In each pole a double-ended arm turns with a rotor and joins two fixed contacts. It carries 160 A. A short circuit throws it open inside the rotor, and it must then stay open until the rotor follows. Radii are from the rotor's axis; angles are from the contact faces' radial line, in the opening direction. Everything repeats half a turn on.

- Contact tips: 5 × 4 × 1.25 mm, brazed on at radius 20.5, with their backs on the radial line.
- Rotor: a slot 4.4 mm wide, with lands at radius 7.5 between which the arm floats.
- Spring anchor pins: 2 mm, pressed in at radius 8.5, 25.5°.
- Rollers: 2 mm, in the rotor at radius 8.5, 88.5°. Springs from the anchor pins pull them inwards; they can lift 0.8 mm. They must catch the arm once it has been thrown about 30°.
- Between their legs, the arc plates begin at radius 25.

The springs press each tip with about 11 N. Annual need: 600,000.

One flat piece does it all: conductor, spring anchor and catch. It is blanked from 4 mm copper ETP, which matches the tips' width and leaves 0.2 mm on each side in the rotor's slot.

The arms are 5.6 mm wide, so they carry 160 / (4 × 5.6) = 7.1 A/mm². At the anchor holes 3.6 mm of width is left, and the density rises to 11 A/mm², but only over 2 mm of length. The arms end at radius 23, flush with the tips and 2 mm short of the arc plates.

The hub's radius is 7.3 mm, 0.2 mm less than the lands', so the bridge can shift until both tips press alike. Two lobes stand about 0.7 mm above the hub. As a fault throws the bridge open, they lift the rollers by about 0.5 mm and pass under them; the rollers then drop behind and hold it.

The 2 mm holes are only half as wide as the sheet is thick, so they are drilled, not pierced. Tumbling rounds the edges.

CAD program (build123d, mm):

```python
"""Contact bridge. Thrown open by a fault, it lifts the rollers with the lobes on its hub; they drop behind these and hold it until the rotor opens.

The origin is on the rotor's axis, the contact faces' radial line is Y, and the bridge opens anticlockwise.
Angles here run from X, so they are 90 degrees more than from the radial line."""

from math import cos, radians, sin
from build123d import *

CUT = Mode.SUBTRACT
BOTH = (-1, 1)


def polar(r, angle):
    return Vector(r * cos(radians(angle)), r * sin(radians(angle)))


PIN_CIRCLE = 8.5
SPRING_ANGLE = 57
SPRING_SPAN = 117
ROLLER_ANGLE = SPRING_ANGLE - SPRING_SPAN / 2
BRIDGE_PIN = polar(PIN_CIRCLE, ROLLER_ANGLE + SPRING_SPAN)
ANCHOR_PIN = (2, 10)
BRIDGE_T = 4
BRIDGE_WIDE = 5.6
BRIDGE_R = 23
BRIDGE_HUB = 7.3


def outline(points, r=0):
    """A polygon with rounded corners. A corner is a point, or (point, its own radius)."""
    corners = [(p, r) if isinstance(p, Vector) or isinstance(p[0], (int, float)) else p for p in points]
    with BuildSketch() as s:
        Polygon(*[Vector(p) for p, _ in corners], align=None)
        for p, radius in corners:
            if radius:
                fillet(s.vertices().sort_by_distance(Vector(p))[0], radius)
    return s.face() if s.face().normal_at().Z > 0 else -s.face()


def pm(half, centre=0):
    return centre - half, centre + half


arm = [((0, 5), 0), ((0, BRIDGE_R), 0), ((-3, BRIDGE_R), 2), ((-BRIDGE_WIDE, 16), 4)]
lobe = [((-BRIDGE_WIDE, 4.9), 0.9), ((-7.2, 3.8), 0.8), ((-7.2, 0), 0)]
with BuildPart() as p:
    with BuildSketch() as s:
        add(outline([(Vector(at) * side, r) for side in BOTH for at, r in arm + lobe]))
        Circle(BRIDGE_HUB)
        fillet([s.vertices().sort_by_distance((0, y))[0] for y in pm(BRIDGE_HUB)], 1)
        with Locations(BRIDGE_PIN, -BRIDGE_PIN):
            Circle(ANCHOR_PIN[0] / 2, mode=CUT)
    extrude(amount=BRIDGE_T / 2, both=True)

result = p.part
```
